A vertical air cylinder that lifts bags hangs from a frame rail, and this bracket joins the two. Datum: the cylinder's mounting face, its middle line, and the rail's underside.

The rail is 40 mm wide, starts level with the mounting face and runs front to back. The cylinder reaches 22 mm up past the rail's underside, flat against its side. The cylinder has four M6 threads, 14 mm either side of its middle line, 20 and 150 mm below the rail. It must shift 2 mm forward or back when set up. A sensor bracket is welded on 161 mm down and 20 mm behind the middle line. A small valve needs a seat that faces forward, with two M3 screws 14 mm apart, 25 mm below the rail.

The lifting head reaches far to the side: its push on the bags bends the hanger sideways with up to 11 N m. 200 a year, damp hall.

The load decides the shape. A flat 81 × 4 plate has a section modulus of only 216 mm³ against that sideways moment, so 11 N m would give 51 MPa and a springy head. Bending a 35 mm flange along its front edge raises this to about 1,340 mm³ and brings the stress to 8 MPa. The flange faces forward, so it is also the valve's seat, with two M3 threads through its 4 mm.

The hanger is 165 mm high, enough for both rows of screws and the sensor bracket, and its top edge is welded under the rail. On the cylinder's side the weld is ground flush, or the cylinder would not sit flat. The four slots are 10.6 × 6.6 and lie front to back, which gives the 2 mm each way.

S235 sheet, laser-cut, bent once and tapped. It is welded in, then powder coated with the threads masked.

The model, in CadQuery:

```python
"""Pick hanger. An angle under the rail; the cylinder is set forward or back in its slots.

x runs from the cylinder's mounting face, away from the cylinder; y runs back from the flange's front face, 39 mm ahead of the cylinder's middle line; z runs up from the lower edge, 165 mm below the rail."""

import cadquery as cq

CLEAR = {3: 3.4, 4: 4.5, 5: 5.5, 6: 6.6, 8: 9, 12: 13}  # clearance holes
TUBE = 40
HALF = TUBE / 2
TOP_Z = 935
CEILING = TOP_Z - HALF
TRAY_Y = 163
PICK_X = 719
PICK_BODY = (36, 83, 187)
PICK_Z = 750
PICK_FACE = PICK_X + PICK_BODY[0] / 2
PICK_SCREWS = [(TRAY_Y + y, z) for y in (-14, 14) for z in (765, 895)]
HANGER_T, HANGER_Y, HANGER_WEB, HANGER_FLANGE, HANGER_SLOT = 4, 124, 81, 35, 10.6
CHECK_X = 758
CHECK_Z = 883
CHECK_SCREWS = (-7, 7)
CHECK_SCREW_Z = 7

bend = 2 * HANGER_T  # bent with an inside radius of one thickness

part = (
    cq.Workplane("XY")
    .moveTo(0, HANGER_WEB)
    .lineTo(0, bend)
    .tangentArcPoint((bend, 0), relative=False)
    .lineTo(HANGER_FLANGE, 0)
    .lineTo(HANGER_FLANGE, HANGER_T)
    .lineTo(bend, HANGER_T)
    .tangentArcPoint((HANGER_T, bend), relative=False)
    .lineTo(HANGER_T, HANGER_WEB)
    .close()
    .extrude(CEILING - PICK_Z)
)

slots = (
    cq.Workplane("YZ")
    .pushPoints([(y - HANGER_Y, z - PICK_Z) for y, z in PICK_SCREWS])
    .slot2D(HANGER_SLOT, CLEAR[6])
    .extrude(HANGER_T)
)

check_holes = (
    cq.Workplane("XZ")
    .pushPoints([(CHECK_X + x - PICK_FACE, CHECK_Z + CHECK_SCREW_Z - PICK_Z) for x in CHECK_SCREWS])
    .circle(3 / 2)
    .extrude(-HANGER_T)
)

result = part.cut(slots).cut(check_holes)
```
